- Holds 35 L of pesticide in a drone and lifts out upward for washing.
- Datum: the aircraft's middle, at the top of two supports; x to the left, y to the rear.
- Supports: flat, |x| = 151 to 184, y = -152 to 82. A notch in the bracket under each, 16 to 19 mm down, y = -96 to 26 and out to |x| = 167, can locate the tank; the support above it is cut out 2 mm wider all round.
- Room: |x| under 149 below the supports, but for what drops through the notches; about 210 above them, behind y = -165. A battery begins at y = 145, and a nose cover ends at y = -230 in the middle, but reaches back to y = -188 at |x| = 200. A folded rotor blade's tip hangs over the left side, at x = 193, y = -120 and about z = 70.
- Lid: four hooks grip under a rim of 174 mm, 12 mm below its top, and a filler basket of 145 mm hangs inside. Rim centre x = -95, y = -52, z = 141, leaning 14.5 degrees to the right.
- Pump manifold: four M5 screws at 52 x 25 mm on a face tilted 35 degrees, centred at y = -27, z = -327.
- Drain elbow: M24 sleeve at y = -71, z = -347, on a face tilted 15 degrees. Almost nothing may stay behind.
- 500 a year.

The rails leave little width below and more above, so the tank has a wide head, 406 mm across, and a belly of 292 mm that hangs between them. The step is the shoulder that rests on the supports. Under it, a key on each side drops 24 mm into its notch with 2 mm of play.

HDPE stands the chemicals. Rotational moulding makes the hollow in one piece with a 3 mm wall, and at 500 a year its simple tool pays. The mould parts through the neck's axis. Recesses and hand grips run out toward the back, so that two halves are enough.

The manifold's screws go into four blind hexagon inserts, moulded in from outside. The wall closes over them, so they can't leak. The belly's floor falls to a small flat with a 24.5 mm hole for the drain.

The neck is 174 mm wide over four lugs and 167 mm between them, so the lid's hooks can pass down and turn under. The mouth is routed to 146 mm for the basket.

The model, in build123d:

```python
"""Tank."""

from build123d import *

SHOULDER_Z = 592
TANK_WALL, TANK_W, TANK_FRONT, TANK_BACK = 3, 146, -158, 136  # 35 L to the mouth
HEAD_W, HEAD_FRONT, HEAD_BACK, HEAD_TOP, HEAD_ROUND, HEAD_EDGE = 203, -224, 141, 112, 70, 8
HEAD_NOTCH, HEAD_HOLLOW = (187, -130, 17), (148, 58, 68)  # under the shoulder, clear of a clip that holds a folded arm: wall, front end and height; in its back: middle, front end and floor
TANK_CREST = (62, 5)  # up the head's front slope: half width, and 2 more than its height
TANK_FLUTE = (73, 42, 9)  # down the belly's front: half widths of its mouth and floor, depth
KEY_X = 165
KEY_Y = (-94, 24)
KEY_DROP = 24
PUMP_AXIS, PUMP_STANDOFF, SUMP_SLOPE = (-11, 242), 28, 35
DRAIN_SLOPE, DRAIN_REACH, DRAIN_DROP = 15, 57, 18  # the funnel ends in a small flat; an elbow leads from under it to the manifold, which lies lower than the tank's floor
MANIFOLD_SCREWS = [(x, y) for x in (-26, 26) for y in (-12.5, 12.5)]
OUTLET_D = 24
TANK_NUT = (8, 15, 12.5)  # blind hexagon inserts are moulded into the wall, which stays shut over them: across flats, length, thread
NECK, NECK_TILT, NECK_D, MOUTH_D = (-95, -52, 141), 14.5, 174, 146
RIM_H, WAIST_D, LUGS, LUG_W = 12, 167, 4, 18  # four hooks of the cap ride down under four lugs on the neck
SIDES = (1, -1)
OVER = Rot(180, 0, 0)


def across(point, side):
    return Vector(side * point.X, point.Y, point.Z)


tank = Pos(0, 0, SHOULDER_Z)
neck = Pos(*NECK) * Rot(0, -NECK_TILT, 0)
manifold = Pos(0, *PUMP_AXIS) * Rot(SUMP_SLOPE, 0, 0)
sump = Plane(tank.inverse() * manifold * Pos(0, 0, PUMP_STANDOFF))
drain = manifold * Rot(DRAIN_SLOPE - SUMP_SLOPE, 0, 0) * Pos(0, -DRAIN_REACH, DRAIN_DROP)
funnel_floor = Plane(tank.inverse() * drain)


def facet(a, b, c, inside):
    """The plane through three corners, looking away from a point inside the body."""
    a, b, c = Vector(a), Vector(b), Vector(c)
    normal = (b - a).cross(c - a)
    return Plane(a, z_dir=normal if normal.dot(a - Vector(inside)) > 0 else -normal)


def both_sides(facets):
    return facets + [Plane(across(f.origin, -1), z_dir=across(f.z_dir, -1)) for f in facets if abs(f.z_dir.X) > 1e-6]


def faceted(facets, inset=0.0, radius=0.0):
    """The body behind all facets, with edges of that radius; inset gives the room inside a wall."""
    body = Solid.make_box(1200, 1200, 1200, Plane((-600, -600, -600)))
    for f in facets:
        body = body.split(f.offset(-(radius or inset)), Keep.BOTTOM)
    return body.offset_3d([], radius - inset, kind=Kind.ARC) if radius else body


def outline(points, radius=0.0):
    """A polygon; a corner's third number is its own radius."""
    if sum(a[0] * b[1] - a[1] * b[0] for a, b in zip(points, points[1:] + points[:1])) < 0:
        points = points[::-1]
    with BuildSketch() as shape:
        Polygon(*[p[:2] for p in points], align=None)
        for p in points:
            if r := p[2] if len(p) > 2 else radius:
                fillet(shape.vertices().sort_by_distance((*p[:2], 0))[0], r)
    return shape.face()


def turned(profile):
    """A solid of revolution about z from (radius, z) corners."""
    with BuildPart() as part:
        with BuildSketch(Plane.XZ):
            Polygon(*profile, align=None)
        revolve(axis=Axis.Z)
    return part.part


def bore(place, d, depth, point=False):
    """A hole that goes down from the place; point adds the drill's cone."""
    return place * turned([(0, 0), (d / 2, 0), (d / 2, -depth), (0, -depth - 0.3 * d * point)])


def neck_lug(inset):
    root, tip, round_off = WAIST_D / 2 - inset - 2, NECK_D / 2 - inset, 0.4 * inset
    side = [(root, -inset), (tip - round_off - 0.5, -inset), (tip, -inset - round_off - 0.5), (tip, inset + round_off - RIM_H)]
    side += [(tip - round_off, inset - RIM_H), (root + 3, inset - RIM_H), (root, -RIM_H)] if inset else [(root, -RIM_H)]
    half = [(root, LUG_W / 2), (root + 3, LUG_W / 2 - inset), (tip + 1, LUG_W / 2 - inset - round_off / 2)] if inset else [(root, LUG_W / 2), (tip + 1, LUG_W / 2)]
    return turned(side).intersect(Solid.extrude(outline(half + [(x, -y) for x, y in reversed(half)]), (0, 0, -RIM_H))).solids()[0]


def tank_neck(inset):
    edge = 1 + 0.75 * inset  # inside, the melt rounds the corners
    half = [(WAIST_D / 2 - edge, 0), (WAIST_D / 2, -edge), (WAIST_D / 2, -RIM_H - 7), (NECK_D / 2, -RIM_H - 12), (NECK_D / 2, -70)]
    with BuildPart() as stub:
        with BuildSketch(Plane.XZ):
            add(outline(half + [(-r, z) for r, z in reversed(half)]))
            if inset:
                offset(amount=-inset)
            split(bisect_by=Plane.YZ)
        revolve(axis=Axis.Z)
        add([Rot(0, 0, 360 * k / LUGS) * neck_lug(inset) for k in range(LUGS)])
    return stub.part


def insert_room(inset=0.0):
    """The hexagon of an insert, with its tapered end; inside, the melt covers it with a round boss."""
    flats, length, _ = TANK_NUT
    boss = 0.52 * flats + inset
    with BuildPart() as room:
        if inset:
            with BuildSketch(Plane.XZ):
                add(outline([(0, 0), (boss + 1, 0), (boss + 1, inset), (boss, inset + 1.5), (boss, length + inset, inset + 2.5), (0, length + inset)]))
            revolve(axis=Axis.Z)
        else:
            add(turned([(0, 0), (flats, 0), (flats, length - 7.5), (flats / 2 - 1.5, length), (0, length)]))
            with BuildSketch():
                RegularPolygon(flats / 2, 6, major_radius=False)
            extrude(amount=length, mode=Mode.INTERSECT)
    return room.part


def head_notches(inset):
    """Both run out at the back."""
    (wall, start, height), (middle, end, floor) = HEAD_NOTCH, HEAD_HOLLOW
    open_sides = [Plane((0, TANK_BACK + 40, 0), z_dir=(0, 1, 0)), Plane((HEAD_W + 60, 0, 0), z_dir=(1, 0, 0))]
    under = [Plane((wall, 0, 0), z_dir=(-1, 0, 0.3)), Plane((HEAD_W, start, 0), z_dir=(-0.4, -1, 0.1)), Plane((HEAD_W, start, height), z_dir=(-0.3, -0.03, 1)), Plane((0, 0, -40), z_dir=(0, 0, -1))]
    over = [Plane((middle, end, floor), z_dir=(0, -0.06, -1)), Plane((middle - 14, end, floor), z_dir=(-1, -0.1, -0.8)), Plane((middle, end, floor), z_dir=(0, -0.9, -1)), Plane((0, 0, HEAD_TOP + 40))]
    return [faceted(under + open_sides, -inset, 5), faceted(over + open_sides, -inset, 16)]


def tank_body(inset=0.0):
    """A wide head that rests on the supports, a narrow body that hangs between the rails, and the filler neck."""
    mid, ahead, top = (0, -40, 50), HEAD_FRONT, HEAD_TOP
    head = [Plane((0, 0, -2 * HEAD_ROUND), z_dir=(0, 0, -1)), Plane((0, 0, top)), Plane((HEAD_W, 0, 0), z_dir=(1, 0, 0)), Plane((0, ahead, 0), z_dir=(0, -1, 0)), Plane((0, HEAD_BACK, 0), z_dir=(0, 1, 0)),
            facet((84, 0, top), (84, 60, top), (HEAD_W, 0, 68), mid), facet((0, ahead, 88), (60, ahead, 88), (0, -130, top), mid), facet((0, 40, top), (60, 40, top), (0, HEAD_BACK, 88), mid),
            facet((76, ahead, 0), (76, ahead, 60), (HEAD_W, -168, 0), mid), facet((HEAD_W, 58, 0), (HEAD_W, 58, 60), (136, HEAD_BACK, 0), mid)]
    low = (0, -20, -150)
    belly = [Plane((0, 0, 50)), Plane((TANK_W, 0, 0), z_dir=(1, 0, 0)), Plane((0, TANK_FRONT, 0), z_dir=(0, -1, 0)), Plane((0, TANK_BACK, 0), z_dir=(0, 1, 0)), Plane(sump.origin, z_dir=-sump.z_dir),
             facet((TANK_W, TANK_FRONT, -286), (TANK_W, 40, -238), (60, -70, -352), low), facet((0, TANK_FRONT, -338), (60, TANK_FRONT, -338), (0, -70, -361), low),
             facet((TANK_W, -132, 0), (TANK_W, -132, -60), (122, TANK_FRONT, 0), low), facet((TANK_W, TANK_BACK, -169), (TANK_W, 30, -244), (60, TANK_BACK, -229), low)]
    belly += [Plane(funnel_floor.origin, z_dir=-funnel_floor.z_dir), facet(*[funnel_floor.from_local_coords(p) for p in ((24, -20, 0), (36, 20, 0), (84, -20, 24))], low)]
    half, proud = TANK_CREST
    crest = [head[6].offset(proud - 2), head[3].offset(1), facet((half, ahead, 91), (half, -130, 117), (half + 20, -130, 77), mid), Plane((0, -140, top - 2), z_dir=(0, -0.02, 1)),
             Plane((0, -100, 0), z_dir=(0, 1, 0)), Plane((0, 0, 10), z_dir=(0, 0, -1))]
    groove = [Plane((0, ahead, 78), z_dir=(0, 0.38, -1)), Plane((24, ahead, 78), z_dir=(1, 0.38, -1)), Plane((0, -250, 0), z_dir=(0, -1, 0)), Plane((0, 0, top + 9))]
    with BuildPart() as body:
        add(faceted(both_sides(head), inset, HEAD_ROUND))
        split(bisect_by=Plane.XY.offset(inset))
        fillet(body.edges().group_by(Axis.Z)[0], HEAD_EDGE - inset)
        for notch, edge in zip(head_notches(inset), (4, 10)):
            add([notch, notch.mirror(Plane.YZ)], mode=Mode.SUBTRACT)
            fillet(body.edges(Select.NEW), edge - inset)
        add(neck * tank_neck(inset))
        fillet(body.edges(Select.NEW), 2 + inset)
        add(faceted(both_sides(crest), inset, 24))
        add(faceted(both_sides(groove), -inset, 5), mode=Mode.SUBTRACT)
        add(faceted(both_sides(belly), inset, 30))
        fillet([e for e in body.edges(Select.NEW) if e.center().Z < 10], 5 + inset)
        key = [Plane((KEY_X, 0, 0), z_dir=(1, 0, 0)), Plane((KEY_X, 0, -KEY_DROP), z_dir=(1, 0, -1)), Plane((0, KEY_Y[0], 0), z_dir=(0, -1, 0)), Plane((0, KEY_Y[1], 0), z_dir=(0, 1, 0))]
        add(faceted(both_sides(key + [Plane((0, 0, 40)), Plane((0, 0, -70), z_dir=(0, 0, -1))]), inset, 6))
        fillet(body.edges(Select.NEW), 3 + inset)
        for s in SIDES:  # the grips run out at the back, for a mould of two halves
            grip = [Plane((s * (TANK_W - 10), 0, 0), z_dir=(-s, 0, 0)), Plane((s * (TANK_W + 30), 0, 0), z_dir=(s, 0, 0))]
            grip += [Plane((s * TANK_W, y, z), z_dir=(-s * 1.2, dy, dz)) for y, z, dy, dz in ((-45, 0, -1, 0), (170, 0, 1, 0), (0, -128, 0, 1), (0, -196, 0, -1))]
            add(faceted(grip, -inset, 5), mode=Mode.SUBTRACT)
        mouth, floor, depth = TANK_FLUTE
        flute = [Plane((0, TANK_FRONT + depth, 0), z_dir=(0, 1, 0)), Plane((mouth, TANK_FRONT, 0), z_dir=(depth, mouth - floor, 0)), Plane((0, TANK_FRONT, -20), z_dir=(0, 1, 1)),
                 Plane((0, TANK_FRONT - 15, 0), z_dir=(0, -1, 0)), Plane((0, 0, -400), z_dir=(0, 0, -1))]
        add(faceted(both_sides(flute), -inset, 8), mode=Mode.SUBTRACT)
        add([sump.location * Pos(*p) * insert_room(inset) for p in MANIFOLD_SCREWS], mode=Mode.SUBTRACT)
    return body.part


drain_hole = (funnel_floor.location * OVER, OUTLET_D + 0.5)

with BuildPart() as shell:
    add(tank_body())
    add(tank_body(TANK_WALL), mode=Mode.SUBTRACT)
    add([bore(neck, MOUTH_D, TANK_WALL + 1), bore(*drain_hole, TANK_WALL + 1)], mode=Mode.SUBTRACT)

result = shell.part
```
